Through a 114 mm round opening under a robot's base, fitters reach the first axis's pulley and screws. Once the arm is built, the opening must be closed against dust, chips and fingers, yet be easy to open again. Round it, the base has a recess 143 mm across, whose face lies 8 mm above the bench and has four M4 threads, 7.5 deep, on a 130 mm circle. Nothing may touch the bench, as the base stands on its four corner pads. The closure carries no load but its own weight; 150 a year.

With no load to carry, a flat disc is enough. It is laser-cut from 2 mm aluminium 5052 and painted, and needs no bending or machining.

At 142 mm across it drops into the recess with 0.5 mm all round and overlaps the opening's edge by 14 mm. Four plain 4.5 mm holes take M4 button screws, so it comes off with one hex key.

Height is what has to be watched. With its gasket squeezed to 0.8 mm, the plate's underside is 5.2 mm above the bench, and a button head takes 2.2 mm of that, which leaves 3 mm free. The base therefore still stands on its pads alone.

A gasket closes the joint. The bare disc would keep out chips and fingers, but fine dust or liquid on the bench could still creep in. The gasket is soft closed-cell foam, 1.5 mm thick, 142 mm outside and 114 mm inside, and is stuck to the disc, so that both come off together. Solid rubber would be too stiff: the screws are 92 mm apart, and a 2 mm disc would press it only near them.

An M4 washer, 0.8 mm thick, sits in each of the gasket's four 9 mm holes. The screws clamp disc and washers hard against the base, so they can't crush the foam. Screws 8 mm long still reach 5.2 mm into the threads.

The part in FreeCAD (millimetres):

```python
"""Bottom plate. z = 0 is its underside, which lies 5.2 mm above the bench; a foam gasket, squeezed to 0.8 mm, parts its top from the base."""

import math
import FreeCAD as App
import Part
from FreeCAD import Vector

CLEAR = {2.5: 2.9, 3: 3.4, 4: 4.5, 5: 5.5, 10: 11}
BOTTOM_PLATE_D = 142
BOTTOM_PLATE = 2
BOTTOM_PCD = 130


def polar(r, angle):
    return r * math.cos(math.radians(angle)), r * math.sin(math.radians(angle))


def circle_of(pcd, count):
    """A bolt circle that straddles the axes."""
    return [polar(pcd / 2, 180 / count + 360 * k / count) for k in range(count)]


thickness = BOTTOM_PLATE

plate = Part.makeCylinder(BOTTOM_PLATE_D / 2, thickness)
holes = [Part.makeCylinder(CLEAR[4] / 2, thickness + 2, Vector(x, y, -1)) for x, y in circle_of(BOTTOM_PCD, 4)]

result = plate.cut(holes)
Part.show(result)
```
